This is the see-through floor of a small classroom robot, 200 a year with no tooling money; sizes run from its front edge and centreline. On top stand two side walls of 3.2 mm sheet, centred 30.2 mm either side and ending at 146 mm, each with 12.7 mm wide tabs pointing down at 12.7 and 129.2 mm and an M3 screw from below at 40 mm, then a cross wall with one such tab on the centreline, its front face at 132.6 mm, and two M3 posts on the centreline at 50.8 and 101.6 mm. Below the tail hangs a 22.8 mm round ball caster, centred at 150.6 mm on two M3 bolts 38 mm apart across the robot, which pushes up with as much as 45 N; a battery lying across the floor from 106 to 132 mm must be movable by a finger from below, and the wheels leave 93 mm of width.

This floor needs nothing but slots and round holes, so it is one flat plate, laser-cut in a single pass from clear 3.175 mm acrylic. The slots are 13.1 x 3.6 mm, 0.4 mm over the tabs each way, to take thick sheet and cutting error. A width of 70 mm leaves 3 mm of material outside the side slots and stays well clear of the wheels.

The length of 162 mm ends flush with the caster's housing. Its bolts lie behind the walls, where a screwdriver reaches them from above. The 45 N acts 18 mm behind the cross wall's front face. That puts 45 x 18 = 810 N mm on the 44 mm of plate left beside its slot, about 11 MPa, which acrylic takes.

All screw holes are 3.4 mm for M3. A 16 mm hole at 116 mm, under the battery, lets a fingertip slide and lift it.

The part in CadQuery (millimetres):

```python
"""Base plate."""

import cadquery as cq

INCH = 25.4
SHEET = INCH / 8
PLAY = 0.4  # of a tab in its slot: takes sheet up to 3.3 thick and 0.2 of cutting error
BOX_WIDTH = 2.5 * INCH  # over the side plates
DECK_WIDTH = 70
BASE_LENGTH = 162
SIDE_LENGTH = 5.75 * INCH
TAB_WIDTH = INCH / 2
SIDE_TABS_X = (12.7, 129.2)
END_MARGIN = INCH / 4
REAR_X = SIDE_LENGTH - END_MARGIN - SHEET
FLANGE_GAP = 0.8  # between the cross wall and a rear wall behind it, for the flange of a switch
RETAINER_X = REAR_X - FLANGE_GAP - SHEET
FRONT_STANDOFF_X = 2 * INCH
REAR_STANDOFF_X = 4 * INCH
STANDOFFS_X = (FRONT_STANDOFF_X, REAR_STANDOFF_X)
M3_CLEARANCE = 3.4
WALL_SCREW_X = 40
WALL_SCREWS = [(WALL_SCREW_X, side * (BOX_WIDTH - SHEET) / 2) for side in (-1, 1)]
CASTER_D = 22.8
CASTER_BOLT_SPAN = 38
CASTER_X = BASE_LENGTH - CASTER_D / 2  # its housing ends flush with the plate
FINGER_HOLE_X, FINGER_HOLE_D = 116, 16  # a finger slides and lifts the battery from below


def deck(length):
    """The plate, with slots for the side walls and the cross wall, and holes for the screws of the two posts."""
    return (
        cq.Workplane("XY")
        .box(length, DECK_WIDTH, SHEET, centered=(False, True, False))
        .pushPoints([(x, side * (BOX_WIDTH - SHEET) / 2) for x in SIDE_TABS_X for side in (-1, 1)])
        .rect(TAB_WIDTH + PLAY, SHEET + PLAY)
        .cutBlind(SHEET)
        .pushPoints([(RETAINER_X + SHEET / 2, 0)])
        .rect(SHEET + PLAY, TAB_WIDTH + PLAY)
        .cutBlind(SHEET)
        .pushPoints([(x, 0) for x in STANDOFFS_X])
        .circle(M3_CLEARANCE / 2)
        .cutBlind(SHEET)
    )


plate = (
    deck(BASE_LENGTH)
    .pushPoints([(CASTER_X, side * CASTER_BOLT_SPAN / 2) for side in (-1, 1)])
    .circle(M3_CLEARANCE / 2)
    .cutBlind(SHEET)
    .pushPoints(WALL_SCREWS)
    .circle(M3_CLEARANCE / 2)
    .cutBlind(SHEET)
    .pushPoints([(FINGER_HOLE_X, 0)])
    .circle(FINGER_HOLE_D / 2)
    .cutBlind(SHEET)
)

result = plate
```
